- Hollow stub that carries the right side of a robot's wrist in its fork, with a drive shaft running inside.
- Datum: wrist centre; distances outward along the bend axis.
- Wrist ear: bore 70 mm, face at 54, six M4 threads on a 79 mm circle, at 55°, 105° and 155° to either side of the torch's direction. Toward the torch, beyond 50 mm from the axis, the wrist's body stands out to 62; the fork's inner face is at 64.
- Fork bearing: 70 × 90 × 10 mm, at 64 to 74, its outer ring pressed into the fork. The wrist's other side already fixes it sideways. A dealer must be able to pull this bearing.
- Shaft bearings: 12 × 28 × 8 mm, at 47 to 55 and 70 to 78. Oil seal 12 × 24 × 7 mm, at 56 to 63.
- A pulley hub, 26 mm, ends at 78; the pulley starts at 86.
- Radial load about 500 N. 400 a year.

All seats share one axis, so the part is turned, with holes and notches milled afterwards. 7075 keeps the wrist light and holds thin shoulders and bearing seats well.

The 69.97 mm spigot centres it in the ear. An 89 mm flange takes the six M4 screws, sunk 4 mm so that their heads end flush with the flange's face.

Since the other side fixes the wrist, the fork bearing's inner ring must float. Its seat is also 69.97 mm, and shoulder and circlip leave 0.5 mm on each side. Two notches in the flange, 12 mm wide, let levers in behind the bearing. They lie 80° to either side of the torch's direction, each midway between two screws, where the ear's edge is open. A notch that faced the torch would be no use: there the wrist's body leaves a lever just 2 mm beside the fork.

Inside, both bearing seats are 27.99 mm for a light press. The seal has a 24 mm seat between them, against a 21 mm shoulder. The stub ends at 81, 5 mm short of the pulley, and its 28 mm mouth clears the hub by 1 mm.

CAD program (CadQuery, mm):

```python
"""Trunnion. Z runs outward along the bend axis from the wrist centre, and +Y points to the torch."""

import math
import cadquery as cq

BEARING_PRESS = 0.02
CLEAR = {3: 3.4, 4: 4.5, 5: 5.5, 6: 6.6, 8: 9, 10: 11, 16: 17.5}
FORK_IN = 64
CHEEK_SEAT = 74
EAR_RIGHT = 54
TRUNNION_D, TRUNNION_CIRCLE, TRUNNION_ANGLES = 70, 79, [-90 + a for a in (-125, -75, -25, 25, 75, 125)]
BEVEL_BACK = 46
FORK_FLOAT = 0.5


def sind(a):
    return math.sin(math.radians(a))


def cosd(a):
    return math.cos(math.radians(a))


TRUNNION_FACE, TRUNNION_END, SHAFT_SEAL, CLIP_AT = FORK_IN - 1.5, 78, 63, CHEEK_SEAT + FORK_FLOAT  # the fork bearing's inner ring floats on the trunnion
EDGE = 0.3
BOTTOM, TOP = BEVEL_BACK + 1, TRUNNION_END + 3
SHOULDER = FORK_IN - FORK_FLOAT
SEAT_R = (TRUNNION_D - 0.03) / 2
BEARING_R = (28 - BEARING_PRESS / 2) / 2

OUTSIDE = [
    (SEAT_R - EDGE, BOTTOM), (SEAT_R, BOTTOM + EDGE), (SEAT_R, EAR_RIGHT),
    # flange
    (44.5 - EDGE, EAR_RIGHT), (44.5, EAR_RIGHT + EDGE),
    (44.5, TRUNNION_FACE - EDGE), (44.5 - EDGE, TRUNNION_FACE),
    # shoulder of the fork bearing
    (37.5, TRUNNION_FACE), (37.5, SHOULDER - EDGE), (37.5 - EDGE, SHOULDER), (SEAT_R, SHOULDER),
    # clip groove
    (SEAT_R, CLIP_AT - EDGE), (SEAT_R - EDGE, CLIP_AT), (33.5, CLIP_AT),
    (33.5, CLIP_AT + 2.65), (SEAT_R - EDGE, CLIP_AT + 2.65), (SEAT_R, CLIP_AT + 2.65 + EDGE),
    (SEAT_R, TOP - EDGE), (SEAT_R - EDGE, TOP),
]
BORE = [
    (BEARING_R + EDGE, BOTTOM), (BEARING_R, BOTTOM + EDGE), (BEARING_R, BEVEL_BACK + 9),
    (12 + EDGE, BEVEL_BACK + 9), (12, BEVEL_BACK + 9 + EDGE), (12, SHAFT_SEAL),
    (10.5 + EDGE, SHAFT_SEAL), (10.5, SHAFT_SEAL + EDGE),
    (10.5, TRUNNION_END - 9 - EDGE), (10.5 + EDGE, TRUNNION_END - 9), (12, TRUNNION_END - 9),
    (12, TRUNNION_END - 8 - EDGE), (12 + EDGE, TRUNNION_END - 8), (BEARING_R, TRUNNION_END - 8),
    (BEARING_R, TOP - EDGE), (BEARING_R + EDGE, TOP),
]

trunnion = cq.Workplane("XZ").polyline(OUTSIDE + BORE[::-1]).close().revolve(360, (0, 0), (0, 1))

# screw holes, with counterbores that also clear the bearing shoulder
trunnion = (
    trunnion.copyWorkplane(cq.Workplane("XY", origin=(0, 0, TRUNNION_FACE + 2)))
    .pushPoints([(TRUNNION_CIRCLE / 2 * cosd(a), TRUNNION_CIRCLE / 2 * sind(a)) for a in TRUNNION_ANGLES])
    .cboreHole(CLEAR[4], 7.5, 4 + 2)
)

PULLER_ANGLES = [90 + a for a in (-80, 80)]  # to either side of the torch, midway between two screws and clear of the wrist's body
puller_notch = (
    cq.Workplane("XY")
    .box(16, 12, 5, centered=(True, True, False))
    .edges("|Z")
    .fillet(3.5)
    .translate((TRUNNION_D / 2 + 9, 0, FORK_IN - 5))
)  # for two levers behind the bearing
for angle in PULLER_ANGLES:
    trunnion = trunnion.cut(puller_notch.rotate((0, 0, 0), (0, 0, 1), angle))

result = trunnion
```
